- Holds a position lamp in the open outer end of a drone's arm. Datum: the arm's end face, z outward.
- Arm end: 56 mm outside, 50.1 mm bore, free for 11 mm inward. Two opposite 3.4 mm holes enter from the sides at z = -4.8.
- Lens: 56 mm rim that seats on this part; below it a groove of 46 mm diameter, 2.4 mm long, with a 46 x 1.5 O-ring; then an M48 x 1 thread, ending 7.5 mm below the rim.
- Light board: 40 mm across, 1.6 mm thick, two 3.2 mm holes 28 mm apart. It gives off up to 2.4 W.
- One 3 mm cable comes from inside the arm and needs a sealed way in.
- Rain and rotor wash; no water may reach the board.
- 400 a year.

Water and heat settle this part. Aluminium takes the board's 2.4 W away through the flat seat behind it, and every screw thread is blind, so no screw opens a leak.

The body is turned from 6061 bar. A spigot 49.96 mm across and 10 mm long fits the arm's bore, and two radial M3 threads at z = -4.8 meet the side holes. Outside, a 56 mm collar 11 mm long continues the arm's diameter.

The lens screws into M48 x 1. Above the thread, a 48.4 mm bore leaves the O-ring 1.2 mm of radial room for its 1.5 mm cord, a squeeze of 20%. A 0.5 mm chamfer leads the ring in.

The board lies in a 42 mm pocket on two M3 threads. Behind it, an 8 mm port, 4 mm long, takes a rubber cable seal, pushed in from a 20 mm recess in the spigot.

The part in FreeCAD (millimetres):

```python
"""Lamp body."""

import FreeCAD as App
import Part
from FreeCAD import Vector
import math

Y = Vector(0, 1, 0)
Z = Vector(0, 0, 1)
SIDES = (1, -1)
PITCH = {3: 0.5, 4: 0.7, 5: 0.8, 6: 1, 8: 1.25}
CORE = {3: 2.5, 4: 3.3, 5: 4.2, 6: 5, 8: 6.8}
LEAD_IN = 0.5
ARM_D = 50
LAMP_D, LAMP_L, LAMP_SPIGOT, LAMP_BACK, LAMP_FLOOR = 56, 11, 10, (20, -5), -1
LAMP_THREAD = 48
LAMP_THREAD_Z = 2.5
LAMP_RELIEF = 48.4
LAMP_RELIEF_Z = 0.5
LAMP_SEAL_Z = 8
LAMP_SCREW_Z, LAMP_SCREW_DEPTH, LAMP_BOARD_THREAD = -4.8, 6, 5  # every thread in the sealed body is blind
LAMP_BOARD_D = 40
LAMP_BOARD_HOLES = ((-14, 0), (14, 0))
LAMP_PORT = 8


def drill(shape, at, along, d, depth, lead=0.0):
    """Cuts a hole from a point on a face, with a 45 degree lead-in if one is asked for."""
    at = Vector(*at)
    hole = Part.makeCylinder(d / 2, depth - lead, at + along * lead, along)
    if lead:
        hole = hole.fuse(Part.makeCone(d / 2 + lead, d / 2, lead, at, along))
    return shape.cut(hole)


def tap(shape, at, along, d, depth):
    """Cuts a blind metric thread, with its core hole two pitches deeper and the drill's point."""
    at = Vector(*at)
    core, floor = CORE[d] / 2, depth + 2 * PITCH[d]
    thread = Part.makeCylinder(d / 2, depth, at, along)
    core_hole = Part.makeCylinder(core, floor - depth, at + along * depth, along)
    point = Part.makeCone(core, 0, core * math.tan(math.radians(20)), at + along * floor, along)
    return shape.cut(thread.multiFuse([core_hole, point]))


LAMP_R = ARM_D / 2 - 0.02

body = Part.makeCylinder(LAMP_D / 2, LAMP_L).multiFuse([
    Part.makeCylinder(LAMP_R, LAMP_SPIGOT - LEAD_IN, Vector(0, 0, LEAD_IN - LAMP_SPIGOT)),
    Part.makeCone(LAMP_R - LEAD_IN, LAMP_R, LEAD_IN, Vector(0, 0, -LAMP_SPIGOT)),
]).removeSplitter()
body = drill(body, (0, 0, LAMP_L), -Z, LAMP_RELIEF, LAMP_L - LAMP_SEAL_Z, LEAD_IN)
body = drill(body, (0, 0, LAMP_L), -Z, LAMP_THREAD, LAMP_L - LAMP_THREAD_Z)
body = drill(body, (0, 0, LAMP_THREAD_Z), -Z, LAMP_RELIEF, LAMP_THREAD_Z - LAMP_RELIEF_Z)
body = drill(body, (0, 0, LAMP_L), -Z, LAMP_BOARD_D + 2, LAMP_L - LAMP_FLOOR)
body = drill(body, (0, 0, -LAMP_SPIGOT), Z, LAMP_BACK[0], LAMP_SPIGOT + LAMP_BACK[1])
body = drill(body, (0, 0, -LAMP_SPIGOT), Z, LAMP_PORT, LAMP_SPIGOT)
for x, y in LAMP_BOARD_HOLES:
    body = tap(body, (x, y, LAMP_FLOOR), -Z, 3, LAMP_BOARD_THREAD)
for side in SIDES:
    body = tap(body, (0, side * ARM_D / 2, LAMP_SCREW_Z), Y * -side, 3, LAMP_SCREW_DEPTH)

result = body.removeSplitter()
Part.show(result)
```
